- Houses the cutter's firing electronics under a drone's tool carrier, round the boom.
- Datum: carrier's underside, on the boom's axis in plan; x along the boom, z up.
- Carrier: flat sheet with countersunk M3 holes at x ±28, y ±21.
- Boom: 25 across, axis at z = -18.8, passing right through with leads beside it.
- Slide guides on the body reach down to z = -3.8 beyond y ±28. The box must slide past them.
- Boom clamps begin at x = -58 and x = 133.
- Inside: a firing unit 44 × 32 × 20, 40 g, and an arming socket with a 12 mm barrel, 18 deep, reached from below.
- Sun, rain, vibration. 100 a year.

The boom runs through the middle, so the electronics go to either side of it: the firing unit in one half, the arming socket in the other. That makes the box 136 mm wide but only 86 mm long, well clear of the clamps.

It is printed in ASA, which stands sunlight, upright on its flat bottom. Walls are 2 mm, as the contents weigh little. Both end walls have a round-cornered notch 41 mm wide, open at the top, for boom and leads; it leaves 1 mm below the boom.

The rim stops 4.8 mm under the carrier, and so passes 1 mm below the guides. Four posts of 9 mm rise past it to the carrier and take the screws in heat-set inserts, since threads in printed plastic would soon strip. The gap leaves the box open to spray, so what goes inside must be sealed. A 12.4 mm hole in the bottom takes the arming socket.

The bottom has a 5 mm drain hole near each corner, at x ±35, y ±60. The notches begin 14.5 mm above the inside of the bottom, so without these holes water could stand that deep round the firing unit and the arming socket.

The part in CadQuery (millimetres):

```python
"""Tool box. z = 0 is the underside of its bottom, 48.75 below the carrier's underside; the constants in _Z are heights above the ground."""

import cadquery as cq

FLOOR_Z = 228
BARREL_D = 12
BOOM_Z = 205
BOOM_TUBE = (25, 1.5)
SHOE_T = 4
SHOE_PLAY = 0.25
SHOE_Z = FLOOR_Z - SHOE_T - SHOE_PLAY
TOOL_BOX, TOOL_BOX_Z, TOOL_BOX_WALL, TOOL_BOX_BOLTS = (86, 136, 44), 175, 2, (56, 42)
DRAIN_GRID, DRAIN_D = (70, 120), 5  # one near each corner of the bottom
KEY_AT = (0, 46)  # the arming plug, under the tool box


def make_tool_box():
    length, width, height = TOOL_BOX
    post_height = SHOE_Z - TOOL_BOX_Z
    bottom = cq.Workplane("XY")
    post_tops = cq.Workplane("XY", origin=(0, 0, post_height))

    cavity = (
        cq.Workplane("XY", origin=(0, 0, TOOL_BOX_WALL))
        .box(length - 2 * TOOL_BOX_WALL, width - 2 * TOOL_BOX_WALL, height, centered=(True, True, False))
        .edges("|Z")
        .fillet(4)
    )
    # the boom and the leads beside it pass both walls
    window = (
        cq.Workplane("XY", origin=(0, 0, BOOM_Z - TOOL_BOX_Z + 10))
        .box(2 * length, BOOM_TUBE[0] + 16, BOOM_TUBE[0] + 22)
        .edges("|X")
        .fillet(12)
    )
    box = (
        cq.Workplane("XY")
        .box(length, width, height, centered=(True, True, False))
        .edges("|Z")
        .fillet(6)
        .cut(cavity)
        .cut(window)
    )

    box = box.copyWorkplane(bottom).rarray(*TOOL_BOX_BOLTS, 2, 2).circle(4.5).extrude(post_height)
    box = box.copyWorkplane(post_tops).rarray(*TOOL_BOX_BOLTS, 2, 2).circle(4 / 2).cutBlind(-9)  # heat-set inserts M3
    box = box.copyWorkplane(bottom).pushPoints([KEY_AT]).circle((BARREL_D + 0.4) / 2).cutBlind(TOOL_BOX_WALL)
    # let out the water that comes in over the rim
    return box.copyWorkplane(bottom).rarray(*DRAIN_GRID, 2, 2).circle(DRAIN_D / 2).cutBlind(TOOL_BOX_WALL)


result = make_tool_box()
```
